A flat cover closes the connection space at the back of a servo motor, and the joint between cover and housing must keep out dust and splashes (IP54).

- The housing's rim is a cast wall 2.5 mm wide, and 4 mm along the top. Its outline, from the shaft axis, joins a Ø118.3 circle, a centred rectangle 119.3 wide and 56.3 high, and a block from x −23.1 to 49.1 that rises to y 72.5.
- The cover has the same outline. Four hexagonal posts, 8 mm across flats, stop it 2 mm above the rim.
- The posts stand at (47, 15.5), (−47, 15.5), (47, −15.5) and (−47, −10.5).
- The rim is faced flat, but not to a fine sealing finish.
- The motor's housing gets as hot as 115 °C.
- The cover comes off for service and goes back with the same seal.
- 6,000 a year.

A narrow, plainly faced rim and a fixed 2 mm gap want something soft that fills the unevenness at low force. Closed-cell foam does this without soaking up water. It must be silicone sponge: at 115 °C polyethylene foam softens and neoprene foam takes a lasting set, and neither would seal again after service. It starts 3 mm thick, so the rim sinks a third of the way in, and the posts keep anyone from crushing it further.

A strip as narrow as the 2.5 mm rim would be limp and hard to place. The gasket therefore runs inward to an 80 mm opening and takes in the four posts, which hold it in position. Their holes are 9.4 mm, just over the 9.24 mm across the hexagon's corners. Since one post is out of pattern, the gasket fits one way only.

The shape is flat with a plain edge, so a steel-rule die cuts it from sheet in one stroke.

CAD program (CadQuery, mm):

```python
"""Cover gasket. Closed-cell silicone foam, drawn free: the housing's rim sinks a third of the way into it."""

import math
import cadquery as cq

DRAFT_OUT = 0.7
REAR_L = 77
REAR_PLATE = 6
REAR_D = 120
SIDE_PAD_H = 58
PAD_FROM = -24
PAD_TO = 50
PAD_Y = 72.5
COVER_SCREW = (47, 15.5)
COVER_KEY = 5  # one post stands so far off the pattern, so that cover and gasket go on one way only
GASKET_T, GASKET_ID, GASKET_HOLE = 3, 80, 9.4  # the posts stop the cover when the foam is down to 2


def tan(degrees):
    return math.tan(math.radians(degrees))


CORNERS = [(1, 1), (-1, 1), (-1, -1), (1, -1)]
COVER_SCREWS = [(i * COVER_SCREW[0], j * COVER_SCREW[1] + COVER_KEY * (i == j == -1)) for i, j in CORNERS]
REAR_TAPER = (REAR_L - REAR_PLATE) * tan(DRAFT_OUT)


def cup_outline(inset, top, height):
    """The rear housing's outline: a round with a pad on each side and one for the sockets."""
    side_pads = cq.Workplane("XY").rect(REAR_D + 1 - 2 * inset, SIDE_PAD_H - 2 * inset).extrude(height)
    socket_pad = (
        cq.Workplane("XY")
        .moveTo(PAD_FROM + inset, 0)
        .rect(PAD_TO - PAD_FROM - 2 * inset, top, centered=False)
        .extrude(height)
    )
    return (
        cq.Workplane("XY")
        .circle(REAR_D / 2 - inset)
        .extrude(height)
        .union(side_pads)
        .union(socket_pad)
        .edges("|Z")
        .fillet(2 - inset / 2)
    )


screw_holes = cq.Workplane("XY").pushPoints(COVER_SCREWS).circle(GASKET_HOLE / 2).extrude(GASKET_T)
opening = cq.Workplane("XY").circle(GASKET_ID / 2).extrude(GASKET_T)

gasket = cup_outline(REAR_TAPER, PAD_Y, GASKET_T).cut(screw_holes).cut(opening)

result = gasket
```
